- Turns a cylinder's push into the lift of a hollow arm, from inside the arm's foot.
- Datum: shoulder axis; x along the arm, y toward its back, z = 0 in the arm's mid-plane.
- A hub of 22.03 mm on the axis is pressed in. Its flange bears at z = -6.
- Cylinder pin: 8 mm, 35 from the axis at -51°. The rod's eye occupies z 7 to 17. Push: up to 1,570 N in motion, and 2,300 N on a lever of 24.6 at the arm's lower stop.
- Torque goes on into the arm through the hub and an 8 mm dowel at (70, 46).
- Two M4 screws from the -z side clamp arm and flange to it, 21 from the axis at -45° and 95°.
- The foot's wall is round, radius 48 about (2, -4), and open from -55° to -218° for hoses and cords. The middle of that gap should be guarded.
- 50 a year.

At most 2,300 N × 24.6 mm = 57 N m passes through this piece. Hub and dowel are 84 apart, so the dowel takes about 680 N.

Hub, dowel and guard share the arm's mid-plane, so the crank is a flat plate, 12 thick, milled from 7075. It fills z -6 to 6 and leaves 1 mm to the rod's eye. The pin presses on its hole with 2,300/(8 × 12) = 24 MPa on average. The push acts 12 beside the plate's middle, though, and tilts the pin, which adds 6 × 2,300 × 12/(8 × 12²) = 144 MPa at the mouth of the hole. That makes 168 MPa, a third of the 500 or so at which 7075-T6 yields. 4 mm of metal stays between that hole and the edge.

The plate also serves as the guard. Its rim follows the foot's round outside, 0.4 inside it, from -62° to -204°, and hoses and cords pass on either side.

A curved window and a 22 mm round one take out metal between hub, rim and dowel. The hub's hole has a lead-in for pressing, and the two M4 screws thread into the plate itself.

The model, in FreeCAD:

```python
"""Shoulder crank. The arm's backbone at the foot; its rim shows as a bright guard when the arm stands up."""

import math
import FreeCAD as App
import Part
from FreeCAD import Vector

NIP = 0.02  # off the bore, for the pressed-in cylinder pin and dowel
LEAD_IN = 0.5
SHOULDER_CRANK = 35
SHOULDER_CRANK_ANGLE = -51
FOOT_CENTRE = (2, -4)
FOOT_R = 48
CRANK_T = 12
SHOULDER_HUB_D = 22
CRANK_DOWEL = (70, 46)
ARM_PIN_D = 8
FOOT_SCREW_R = 21
FOOT_SCREW_ANGLES = (-45, 95)
CRANK_WINDOWS = (29, (44, 13))  # radius of the curved one, centre of the round one
GUARD_ANGLES = (-62, -204)  # the crank's bright rim stands in the open foot


def polar(radius, angle, centre=(0, 0)):
    return centre[0] + radius * math.cos(math.radians(angle)), centre[1] + radius * math.sin(math.radians(angle))


def low(point):
    """A point of the plate's underside."""
    return Vector(point[0], point[1], -CRANK_T / 2)


def arc(*points):
    return Part.Arc(*[low(p) for p in points]).toShape()


def prism(edges):
    return Part.Face(Part.Wire(edges)).extrude(Vector(0, 0, CRANK_T))


def hole(radius, point=(0, 0)):
    return Part.makeCylinder(radius, 2 * CRANK_T, Vector(point[0], point[1], -CRANK_T))


def round_corners(shape, corners, radius):
    """Fillet the upright edges that stand on the given corners."""
    edges = [e for e in shape.Edges
             if any(e.CenterOfMass.distanceToPoint(Vector(x, y, 0)) < 0.01 for x, y in corners)]
    return shape.makeFillet(radius, edges)


CRANK_PIN = polar(SHOULDER_CRANK, SHOULDER_CRANK_ANGLE)
FOOT_SCREWS = [polar(FOOT_SCREW_R, angle) for angle in FOOT_SCREW_ANGLES]

first, last = GUARD_ANGLES
rim = lambda radius, angle: polar(radius, angle, FOOT_CENTRE)

guard = arc(rim(FOOT_R - 0.4, first), rim(FOOT_R - 0.4, (first + last) / 2), rim(FOOT_R - 0.4, last))
outline = [rim(FOOT_R - 0.4, last), rim(FOOT_R - 9, last), (-16, 30), (20, 43), (76, 57), (84, 40), (44, -18), rim(FOOT_R - 8, first), rim(FOOT_R - 0.4, first)]
crank = prism([guard] + Part.makePolygon([low(p) for p in outline]).Edges)
crank = round_corners(crank, [(76, 57), (84, 40)], 7)
crank = round_corners(crank, [rim(FOOT_R - 9, last), rim(FOOT_R - 8, first)], 4.2)

# curved window, with round ends
radius, half = CRANK_WINDOWS[0], 9
start, end = -105, -180
middle = (start + end) / 2
inner, outer = radius - half, radius + half
window = prism([
    arc(rim(outer, start), rim(outer, middle), rim(outer, end)),
    arc(rim(outer, end), polar(half, end - 90, rim(radius, end)), rim(inner, end)),
    arc(rim(inner, end), rim(inner, middle), rim(inner, start)),
    arc(rim(inner, start), polar(half, start + 90, rim(radius, start)), rim(outer, start)),
])

cuts = [window, hole(11, CRANK_WINDOWS[1]), hole(SHOULDER_HUB_D / 2)]
cuts += [hole((ARM_PIN_D - NIP) / 2, p) for p in (CRANK_PIN, CRANK_DOWEL)]
cuts += [hole(2, p) for p in FOOT_SCREWS]
for tool in cuts:
    crank = crank.cut(tool)

# lead-in of the hub's bore, on the underside
crank = crank.cut(Part.makeCone(SHOULDER_HUB_D / 2 + LEAD_IN, SHOULDER_HUB_D / 2, LEAD_IN, low((0, 0))))

result = crank
Part.show(result)
```
